Every time the wings go on or come off, someone opens the top of the body between them. This cover closes that opening. Distances are fore and aft from its screw line.

- Two M4 nuts sit in a rail under the cover, 42 mm left and right of centre.
- The body is 140 mm wide. The deck ahead ends 130.5 mm forward, and the one behind starts 112.5 mm aft.
- Ledges under the cover begin 122 mm forward and 104 mm aft.
- The deck line climbs aft at 4.2°, turns over a 1,400 mm radius from 74 mm ahead to 74 mm behind the screws, then falls at 1.9°.
- A control rod crosses above. A guide overhangs the rear edge by 5.5 mm and stands 1 mm above it, so the cover must leave sideways.
- When the parachute hatch is released, its latch lever swings up to 12 mm over the cover's rear edge, 3.3 mm above it.

Suction reaches about 25 N. 100 a year.

Since the cover leaves sideways under a guide only 1 mm above it, I let nothing stand up from its surface: no handle, rib or lip. It is a plain sheet of 2 mm plywood, laser-cut, bent to the deck line and painted. A 1,400 mm radius is gentle for 2 mm plywood, so the sheet needs no mould.

It is 241 mm long, which leaves a 1 mm seam at each end, and rests 7.5 mm on both ledges. At 140 mm wide it ends flush with the body's sides.

Two 4.5 mm holes take the M4 screws. They sit near the middle of the length, where they hold the sheet down on its rail. Two screws would keep the job short for the people rigging the aircraft, but on their own they leave both ends loose. The deck is highest near the middle, so the sheet springs flat, up to 5 mm off the front ledge and 4 mm off the rear one. The suction lifts the front edge about 3 mm more, taking 12,000 N/mm² for the plywood's stiffness. The front would scoop air, and the rear could block the parachute's latch lever.

So the sheet has a 2.4 mm hole near each corner: 48 mm left and right of centre, 126 mm forward and 108 mm aft. They take 2.2 x 6.5 mm tapping screws into the ledges. The heads are 1.8 mm high, so the lever clears them by 1.5 mm. Suction and the sheet's own spring together pull no screw with more than about 10 N. All six screws come out before the cover slides.

I'm asking the designers of the two ledges for 1.6 mm pilot holes under the corner holes. Thin cyanoacrylate should harden the wood in them, since these screws come out at every rigging.

The model, in build123d:

```python
"""Wing cover. It slides off to the right, from under the control rod and the guide.

x runs forward, y to the left and z up. The screw line lies at x = -120, and z = 0 is the floor, 437 below it."""

import math
from build123d import *

LEFT, RIGHT = 1, -1
SIDES = (LEFT, RIGHT)
SKIN = 2
SEAM = 0.5  # from a cover's edge to the middle of the seam
CLEAR, M4_CLEAR = 2.4, 4.5  # for 2.2 mm tapping screws, and for M4
NOSE_X, TAPER_X, TAIL_X = 218, -549, -1165
HALF = 70
TOP = [(NOSE_X, 403), (110, 422, 400), (-120, 439, 1400), (TAIL_X, 405)]
FLANK = [(NOSE_X, HALF), (TAPER_X, HALF, 150), (TAIL_X, 7)]
WING_COVER_X = 10
LATCH_DECK_X = -232
COVER_RAIL_X = -120
COVER_SCREW_Y = 42
CORNER_SCREW_X, CORNER_SCREW_Y = (6, -228), 48  # into the front and the rear ledge
WING_Z = 397


def course(corners, inset=0.0, aft=None):
    """A line that turns left at its corners (x, y, radius), moved inward by inset: its start, three points of each arc, its end."""
    points = [Vector(*corner[:2]) for corner in corners]
    ways = [(b - a).normalized() for a, b in zip(points, points[1:])]
    inward = [Vector(-way.Y, way.X) for way in ways]
    arcs = []
    for k, (_, _, radius) in enumerate(corners[1:-1]):
        lead = radius * math.tan(math.radians(ways[k].get_angle(ways[k + 1])) / 2)
        centre = points[k + 1] - ways[k] * lead + inward[k] * radius
        arcs.append([centre - n * (radius - inset) for n in (inward[k], (inward[k] + inward[k + 1]).normalized(), inward[k + 1])])
    ends = []
    for k in (0, -1):
        moved = points[k] + inward[k] * inset
        ends.append(moved + ways[k] * (((points[k].X if aft is None else aft) - moved.X) / ways[k].X))
    return ends[0], arcs, ends[1]


def height(corners, x, inset=0.0):
    """Where such a line passes x."""
    start, arcs, end = course(corners, inset)
    for (a, m, b), corner in zip(arcs, corners[1:]):
        if min(a.X, b.X) <= x <= max(a.X, b.X):
            radius = corner[2] - inset
            centre = m + ((a + b) / 2 - m).normalized() * radius
            return centre.Y + math.copysign(math.sqrt(radius**2 - (x - centre.X) ** 2), m.Y - centre.Y)
    flats = list(zip([start] + [arc[2] for arc in arcs], [arc[0] for arc in arcs] + [end]))
    a, b = min(flats, key=lambda flat: abs(x - flat[0].X) + abs(x - flat[1].X) - abs(flat[0].X - flat[1].X))
    return a.Y + (b.Y - a.Y) * (x - a.X) / (b.X - a.X)


def slope(corners, x):
    return math.degrees(math.atan2(height(corners, x + 0.1) - height(corners, x - 0.1), 0.2))


def station(corners, x, y=0):
    """A place on a line in the side view, with z square to the line and upward."""
    return Location((x, y, height(corners, x)), (0, -slope(corners, x), 0))


def enclosed(lines, inset=0.0, aft=None):
    """The area inside one or two such lines."""
    stops = []
    with BuildSketch() as area:
        with BuildLine():
            for start, arcs, end in (course(corners, inset, aft) for corners in lines):
                stops += [start, *(point for arc in arcs for point in arc[::2]), end]
                for arc in arcs:
                    ThreePointArc(*arc)
            for a, b in zip(stops[::2], stops[1::2]):
                Line(a, b)
            for k, corners in enumerate(lines):
                Line(course(corners, inset, aft)[2], course(lines[k - 1], inset, aft)[0])
        make_face()
    return area.sketch


def between(area, x0, x1):
    with BuildSketch() as part:
        add(area)
        with Locations(((x0 + x1) / 2, 0)):
            Rectangle(abs(x1 - x0), 2000, mode=Mode.INTERSECT)
    return part.sketch


def top_view(inset=0.0):
    return enclosed([[(x, -y, *radius) for x, y, *radius in FLANK[::-1]], FLANK], inset)


def layer(line, inset, thickness, x0, x1):
    """The section of a sheet that follows a line in the side view, from x0 to x1."""
    (a, arcs, b), (c, inner_arcs, d) = course(line, inset), course(line, inset + thickness)
    with BuildSketch() as band:
        with BuildLine():
            for start, bends, end in ((a, arcs, b), (c, inner_arcs, d)):
                for p, q in zip([start] + [arc[2] for arc in bends], [arc[0] for arc in bends] + [end]):
                    Line(p, q)
                for arc in bends:
                    ThreePointArc(*arc)
            Line(a, c)
            Line(b, d)
        make_face()
    return between(band.sketch, x0, x1)


def upright(area, thickness):
    """An area of the side view as a plate, centred on y = 0."""
    with BuildPart() as plate:
        with BuildSketch(Plane.XZ):
            add(area)
        extrude(amount=thickness / 2, both=True)
    return plate.part


COVER_SCREWS = [station(TOP, COVER_RAIL_X, side * COVER_SCREW_Y) for side in SIDES]
CORNER_SCREWS = [station(TOP, x, side * CORNER_SCREW_Y) for x in CORNER_SCREW_X for side in SIDES]  # they hold the ends down
line = TOP
x0 = LATCH_DECK_X + SEAM
x1 = WING_COVER_X - SEAM
holes = [*((screw, M4_CLEAR) for screw in COVER_SCREWS), *((screw, CLEAR) for screw in CORNER_SCREWS)]
half = None

with BuildPart() as sheet:
    add(upright(layer(line, 0, SKIN, x0, x1), 2 * (half or HALF)))
    if x0 < TAPER_X:
        extrude(top_view(), amount=2 * WING_Z, dir=(0, 0, 1), mode=Mode.INTERSECT)
    for place, diameter in holes:
        with Locations(place):
            Cylinder(diameter / 2, 8 * SKIN, mode=Mode.SUBTRACT)

result = sheet.part
```
